- Props the arm of a tram's right-hand mirror, so that the picture doesn't shake.
- Datum: the stay's foot on a curved steel pad. Directions: out to the right, forward, up.
- Square to the pad there is 0.56 out, 0.82 forward and 0.16 up.
- The arm is a steel tube, 25 across, rooted 131 higher on the same pad. Its straight, level part lies on the line from 72 out, 66 forward, 155 up, to 395 out, 593 forward, 155 up.
- Mirrors of 3.1 kg hang near its far end; jolts reach 3 g.
- Rain, salt and wash brushes.
- 60 a year.

Jolts put about 91 N on the arm's end, some 740 from its root: 67 N m. With the stay's foot 131 below the arm's, the pair acts as a triangle, and the stay is pushed with about 0.5 kN. A tube of 20 x 2.5 takes that with ease. I make it of S355, which welds well to pad and arm.

It leaves the pad squarely for nearly 80, so the weld runs evenly round the foot, then climbs to the arm. The last leg lies along the underside of the arm, about 200 to 300 from the arm's bend. Its axis is 22.6 below the arm's, so the tubes just touch and some 80 of straight length can be welded. Both bends have a radius of 70, so one tool makes them.

The tube's far end faces forward. Left open, it would take in rain and salt water, which run down to the foot, where the pad shuts them in, and rust the tube from inside. So a disc of the same steel, 18 across and 2 thick, is welded over that end, all round. It laps the wall round the bore of 15 by 1.5, and leaves a ledge of 1 for the weld, which so keeps clear of the arm. The disc goes on before the stay is welded to the arm, while a torch still gets all round it, and so before painting.

The part in FreeCAD (millimetres):

```python
"""Mirror stay right. The origin is its foot on the pad; -x is out to the right, -y forward and z up."""

import math
import FreeCAD as App
import Part
from FreeCAD import Vector

HALF_SIDE = 6120                # from the car's middle to the end of its straight side


def bent_tube(d, wall, corners, r):
    """A tube through corners in space, bent to the centre-line radius r."""
    edges = []
    start = corners[0]
    for before, corner, after in zip(corners, corners[1:], corners[2:]):
        back = (before - corner).normalize()
        ahead = (after - corner).normalize()
        half = back.getAngle(ahead) / 2
        reach = r / math.tan(half)
        middle = corner + (back + ahead).normalize() * (r / math.sin(half) - r)
        bend_start = corner + back * reach
        bend_end = corner + ahead * reach
        edges.append(Part.LineSegment(start, bend_start).toShape())
        edges.append(Part.Arc(bend_start, middle, bend_end).toShape())
        start = bend_end
    edges.append(Part.LineSegment(start, corners[-1]).toShape())
    path = Part.Wire(edges)

    def sweep(radius):
        profile = Part.Wire([Part.Circle(corners[0], corners[1] - corners[0], radius).toShape()])
        return path.makePipeShell([profile], True, False)

    return sweep(d / 2).cut(sweep(d / 2 - wall))


Z = Vector(0, 0, 1)
CAB_NET = [
    (220, [(0, 2105), (330, 2090), (600, 1950), (840, 1750), (1070, 1490), (1180, 1100), (1230, 550), (1250, 0)]),
    (650, [(0, 2145), (330, 2115), (600, 1980), (850, 1740), (1075, 1480), (1180, 1100), (1230, 550), (1250, 0)]),
    (1100, [(0, 2150), (330, 2115), (600, 1990), (840, 1710), (1070, 1470), (1180, 1100), (1230, 550), (1250, 0)]),
    (1550, [(0, 2060), (330, 2025), (630, 1910), (850, 1660), (1070, 1450), (1180, 1090), (1230, 550), (1250, 0)]),
    (2100, [(0, 1880), (350, 1850), (700, 1750), (900, 1570), (1090, 1400), (1185, 1070), (1230, 550), (1250, 0)]),
    (2550, [(0, 1700), (370, 1680), (760, 1600), (950, 1480), (1110, 1330), (1195, 1020), (1231, 520), (1250, 0)]),
    (2880, [(0, 1560), (380, 1545), (780, 1480), (980, 1400), (1125, 1270), (1200, 970), (1232, 495), (1250, 0)]),
    (3020, [(0, 1490), (380, 1475), (770, 1420), (970, 1350), (1110, 1220), (1190, 930), (1227, 480), (1245, 0)]),
    (3270, [(0, 1310), (360, 1295), (720, 1250), (900, 1190), (1020, 1070), (1075, 820), (1090, 430), (1090, 0)]),
    (3450, [(0, 980), (330, 970), (650, 950), (820, 920), (920, 830), (965, 640), (975, 330), (975, 0)]),
    (3460, [(0, 520), (280, 520), (540, 510), (690, 490), (770, 430), (810, 330), (820, 170), (820, 0)])]


def spline_point(points, t):
    """The cubic B-spline of these control points, which runs straight on past its ends."""
    last = len(points) - 1
    if not 0 <= t <= last:
        k = 0 if t < 0 else last - 1
        return [a + (b - a) * (t - k) for a, b in zip(points[k], points[k + 1])]
    k = min(int(t), last - 1)
    f, b, c = t - k, points[k], points[k + 1]
    a = points[k - 1] if k else [2 * p - q for p, q in zip(b, c)]
    d = points[k + 2] if k + 2 <= last else [2 * q - p for p, q in zip(b, c)]
    w = ((1 - f) ** 3, 3 * f ** 3 - 6 * f * f + 4, -3 * f ** 3 + 3 * f * f + 3 * f + 1, f ** 3)
    return [sum(x * y for x, y in zip(w, column)) / 6 for column in zip(a, b, c, d)]


class Skin:
    """The smooth outside of one end. A place on it is (column, row) of its net, with column 0 on the centre line."""

    def __init__(self, net, way):
        self.way = way
        self.rows = [[(side * x, way * (HALF_SIDE + d), z) for side, part in ((-1, row[:0:-1]), (1, row)) for x, d in part] for z, row in net]

    def column(self, u):
        return [spline_point(row, u + 7) for row in self.rows]

    def point(self, u, v):
        return Vector(*spline_point(self.column(u), v))

    def slopes(self, u, v):
        return (self.point(u + 0.005, v) - self.point(u - 0.005, v)) * 100, (self.point(u, v + 0.005) - self.point(u, v - 0.005)) * 100

    def normal(self, u, v):
        du, dv = self.slopes(u, v)
        return du.cross(dv).normalize() * -self.way

    def under(self, u, v, depth):
        return self.point(u, v) - self.normal(u, v) * depth


CAB = Skin(CAB_NET, -1)
MIRROR_ROOTS = [(2.87, 5.65), (2.87, 5.25)]
MIRROR_TOP = Vector(1322, -8185, 2590)
ARM_ROOT, STAY_ROOT = [CAB.under(*spot, -0.1) for spot in MIRROR_ROOTS]
ARM_WAY = CAB.normal(*MIRROR_ROOTS[0])
ARM_BEND = ARM_ROOT + ARM_WAY * 120
ARM_TIP = Vector(MIRROR_TOP.x, MIRROR_TOP.y, ARM_BEND.z)


def on_arm(f):
    return ARM_BEND + (ARM_TIP - ARM_BEND) * f - Z * 22.6


MIRROR_STAY = dict(d=20, wall=2.5, corners=[p - STAY_ROOT for p in (STAY_ROOT, STAY_ROOT + CAB.normal(*MIRROR_ROOTS[1]) * 90, on_arm(0.32), on_arm(0.48))], r=70)
STAY_CAP = (18, 2)              # diameter and thickness of the disc welded over the stay's far end, against rain and salt


def make_mirror_stay_left():
    tube = bent_tube(**MIRROR_STAY)
    d, t = STAY_CAP
    cap = Part.makeCylinder(d / 2, t, MIRROR_STAY["corners"][-1], ARM_TIP - ARM_BEND)
    return tube.fuse(cap).removeSplitter()


def make_mirror_stay_right():
    return make_mirror_stay_left().mirror(Vector(0, 0, 0), Vector(1, 0, 0))


result = make_mirror_stay_right()
Part.show(result)
```
